Please design the fixed gear for the middle of three speeds in a hobbing machine's gearbox. A 30-tooth, module 3 gear, 16 mm wide, is slid into it by hand from the left, at rest. The two shafts are 105 mm apart. The sliding gear brings 74 N m, which is 4 kW at 514 rpm.

Measure from the end face of the gear to the left, on the same shaft. In mesh, the sliding gear stands at 0 to 16 mm. The inner ring of a 6206 bearing begins at 65.5 mm. The shaft is 35 k6, with a round-ended key 10 mm wide from 4.5 to 49.5 mm, standing 3 mm out of it. Between 37.5 and 61.5 mm, the tips of another gear pass 39 mm from our axis.

Pumped oil falls on the teeth. The machine works two shifts a day, and we build 120 a year.

The centre distance sets the teeth: 2 x 105 / 3 - 30 = 40. The torque here is 74 x 40 / 30 = 99 N m, so the teeth carry 99 / 0.06 = 1.65 kN.

The sliding gear arrives from the left, so the teeth are pointed like a roof on that face only, by vees 4.6 mm deep. They find the gaps instead of butting. Counting only the 11.4 mm behind the vees, bending at the root is 1,650 / (11.4 x 3 x 0.39) = 124 MPa.

A 47 mm hub runs on to 65.5 mm. It fills the space up to the bearing, so the gear needs no circlip, and it covers the whole key: 5.7 kN on 35 x 2.6 mm of flank is 62 MPa. It clears the passing gear by 15.5 mm.

The blank is turned from 42CrMo4, keyed and hobbed. The teeth are induction hardened against wear and shifting knocks, and the bore is ground for the k6 seat.

The model, in CadQuery:

```python
"""Lay gear 40."""

import math
import cadquery as cq

BACKLASH = 0.08
LEAD_IN = 0.6
KEYWAY_R = 0.6
HUB_ROOT = 1

module, teeth, width, bore, hub = 3, 40, 16, 35, 49.5
POINT_DEPTH = 4.6      # the ends of teeth that slide into mesh are pointed like a roof, by a 90 degree vee so deep along each gap
KEYWAY_WIDTH, KEYWAY_DEPTH = 10, 3.3


def polar(r, angle):
    return r * math.cos(math.radians(angle)), r * math.sin(math.radians(angle))


def eased_bore(d, z0, z1):
    """A bore with a chamfer at each mouth."""
    profile = [(0, z0), (d / 2 + LEAD_IN, z0), (d / 2, z0 + LEAD_IN), (d / 2, z1 - LEAD_IN), (d / 2 + LEAD_IN, z1), (0, z1)]
    return cq.Workplane("XZ").polyline(profile).close().revolve(360, (0, 0), (0, 1))


def keyway(d, length):
    return (
        cq.Workplane()
        .box(d / 2 + KEYWAY_DEPTH, KEYWAY_WIDTH, length, centered=(False, True, False))
        .edges("|Z and >X")
        .fillet(KEYWAY_R)
    )


def half_tooth(module, teeth, r, backlash):
    """Half the angle that a 20 degree involute tooth fills at radius r."""
    base, inv = module * teeth / 2 * math.cos(math.radians(20)), lambda a: math.tan(a) - a
    return math.degrees((math.pi * module / 2 - backlash) / (module * teeth) + inv(math.radians(20)) - inv(math.acos(min(base / r, 1))))


def spur_teeth(module, teeth, width, turn=0.0):
    pitch_r = module * teeth / 2
    tip, root = pitch_r + module, pitch_r - 1.25 * module
    start = pitch_r * math.cos(math.radians(20))
    flank = [(r, half_tooth(module, teeth, r, BACKLASH)) for r in (start + (tip - start) * f for f in (0, 0.12, 0.35, 0.65, 1))]
    foot, top = flank[0][1], flank[-1][1]

    outline = cq.Workplane().moveTo(*polar(root, turn - foot))
    for k in range(teeth):
        mid = turn + k * 360 / teeth
        outline = (
            outline.lineTo(*polar(start, mid - foot))
            .spline([polar(r, mid - a) for r, a in flank[1:]], includeCurrent=True)
            .threePointArc(polar(tip, mid), polar(tip, mid + top))
            .spline([polar(r, mid + a) for r, a in flank[-2::-1]], includeCurrent=True)
            .lineTo(*polar(root, mid + foot))
            .threePointArc(polar(root, mid + 180 / teeth), polar(root, mid + 360 / teeth - foot))
        )
    return outline.close().extrude(width)


def pointed_ends(module, teeth, turn):
    """The cutters that point the teeth at the gear's lower face."""
    r = module * teeth / 2
    # The radii between which the tip of the cutter that points the teeth runs.
    start, stop = r + module + POINT_DEPTH + 1, r - module
    half = POINT_DEPTH + 1
    plane = cq.Workplane("YZ", origin=(0, 0, POINT_DEPTH))
    vee = plane.polyline([(0, 0), (-half, -half), (half, -half)]).close().extrude(start - stop)
    run_out = (
        cq.Workplane("YZ", origin=(0, 0, POINT_DEPTH))
        .polyline([(0, 0), (0, -half), (half, -half)])
        .close()
        .revolve(180, (0, 0), (0, 1))
    )
    cutter = vee.union(run_out).val()
    return (
        cq.Workplane()
        .polarArray(stop, turn + 180 / teeth, 360, teeth)
        .eachpoint(lambda loc: cutter.moved(loc))
    )


turn = 180 / teeth
length = width + hub
hub_r = (bore + 12) / 2

# A hub on the gear's face, with a fillet at its root.
body = spur_teeth(module, teeth, width, turn).union(cq.Workplane().circle(hub_r).extrude(length))
body = body.edges(
    cq.selectors.BoxSelector(
        (-hub_r - 1, -hub_r - 1, width - 0.1), (hub_r + 1, hub_r + 1, width + 0.1), boundingbox=True
    )
).fillet(HUB_ROOT)

result = (
    body.cut(eased_bore(bore, 0, length))
    .cut(keyway(bore, length))
    .cut(pointed_ends(module, teeth, turn))
)
```
